**Background:** Six grippers in a spindle's hollow shaft pull an HSK-F63 tool holder against the nose. A cone spreads them; a garter spring folds them.

**Requirements** (distances run back from the nose face)
- Pull: 11 kN as a rule, perhaps 15 kN when freshly greased, shared by six.
- Holder: 30° inner shoulder, from 32 mm diameter at 13.3 mm to a 26 mm mouth at 15 mm. The mouth ends at 25 mm. Folded grippers must pass it.
- Shaft: 32.5 mm bore from 26 to 48 mm, then a 36.25 mm groove 7.5 mm long to hook into.
- Cone, clamped: 12° a side, 24 mm diameter at 4 mm and 21.2 mm at 10.5 mm. Released, it lets the grippers fold by 4.4°.
- Garter spring: 1.5 mm coil, 26.8 mm inside when clamped.
- Spacer teeth: 1.9 mm wide, starting at 52 mm, out to 24 mm diameter.
- One million changes; 2,400 pieces a year.

All six grippers come from one turned ring, so their claws and heels match. Parallel 4 mm slits divide it. Folding moves the tips in by 41 × sin 4.4° = 3.1 mm and narrows each slit by as much, so 3 mm slits would jam. The pieces are 42CrMo4, hardened after sawing and notching.

The 30 mm claw has the holder's 30° angle. Behind it a 25.2 mm waist clears the mouth by 0.4 mm. With a 19.4 mm bore, the waist keeps 22 mm² per gripper: 2,500 / 22 = 114 MPa in direct pull, with bending on top. Beyond the mouth the finger thickens to 5.3 mm.

The heel is 36 mm across and tapers to 35 mm. Its rear edge swings out by almost 0.5 mm, and a straight heel would hit the groove. The 1.2 mm fillet at its root fits the 1.25 mm gap to the bore.

The spring's groove lies ahead of the claw's shoulder, out of the pull. A 2 mm notch takes the spacer tooth.

The model, in CadQuery:

```python
"""Gripper."""

from math import cos, radians, sin, tan
import cadquery as cq


def polar(r, *angles):
    return [(r * cos(radians(a)), r * sin(radians(a))) for a in angles]


CENTRE = [(0, 0)]
HSK_DEPTH = 26
HEEL_Z = 48
HEEL = 6
HEEL_D = 36
HEEL_ROOT = 1.2
SLIT = 4
CLAW_Z, CLAW_D, FINGER_BORE, WAIST_D, WAIST_END_Z = 7, 30, 19.4, 25.2, 31
GARTER_Z, GARTER_D = 10.5, 26.8  # ahead of the claws' shoulders, clear of the pull
NOTCH = 2
NOTCH_DEPTH = 3
CONE_D = 24
CONE_TOP_Z = 4
CLAMP_ANGLE = 12


def turned(*outline):
    """Revolves an outline of (diameter, z) corners."""
    return (
        cq.Workplane("XZ")
        .polyline([(d / 2, z) for d, z in outline])
        .close()
        .revolve(360, (0, 0, 0), (0, 1, 0))
    )


def groove(d0, d1, z, width):
    return turned((d0, z - width / 2), (d1, z - width / 2), (d1, z + width / 2), (d0, z + width / 2))


def rim(d, z):
    """Picks the circular edge at (diameter, z)."""
    return lambda e: (e.geomType() == "CIRCLE" and abs(2 * e.radius() - d) < 0.25
                      and abs(e.Center().z - z) < 0.15)


def cone_d(z):
    return CONE_D - 2 * (z - CONE_TOP_Z) * tan(radians(CLAMP_ANGLE))


def shoulder_z(d):
    """The holder's 30 degree clamping shoulder."""
    return 14.13 + (29 - d) / 2 * tan(radians(30))


def gripper_ring():
    """The waist lies in the holder's mouth; behind it the finger is thick."""
    pad_end = CONE_TOP_Z + (CONE_D - FINGER_BORE) / 2 / tan(radians(CLAMP_ANGLE))
    ring = turned((cone_d(CLAW_Z), CLAW_Z), (28, CLAW_Z), (CLAW_D, 8.5), (CLAW_D, shoulder_z(CLAW_D)), (WAIST_D, shoulder_z(WAIST_D)),
                  (WAIST_D, HSK_DEPTH), (CLAW_D, WAIST_END_Z), (CLAW_D, HEEL_Z), (HEEL_D, HEEL_Z), (HEEL_D, HEEL_Z + 1),
                  (HEEL_D - 1, HEEL_Z + HEEL), (FINGER_BORE, HEEL_Z + HEEL), (FINGER_BORE, pad_end))
    return ring.cut(groove(GARTER_D, HEEL_D, GARTER_Z, 2))


def make_gripper():
    ring = gripper_ring().edges().filter(rim(CLAW_D, HEEL_Z)).fillet(HEEL_ROOT)
    # a sixth of the ring, between parallel slits
    sixth = (
        cq.Workplane("XY")
        .center(SLIT, 0)
        .polyline(CENTRE + polar(30, -30, 30))
        .close()
        .extrude(60)
    )
    notch = cq.Workplane("XY", origin=(0, 0, HEEL_Z + HEEL)).box(HEEL_D + 1, NOTCH, 2 * NOTCH_DEPTH)
    return ring.intersect(sixth).cut(notch)


result = make_gripper()
```
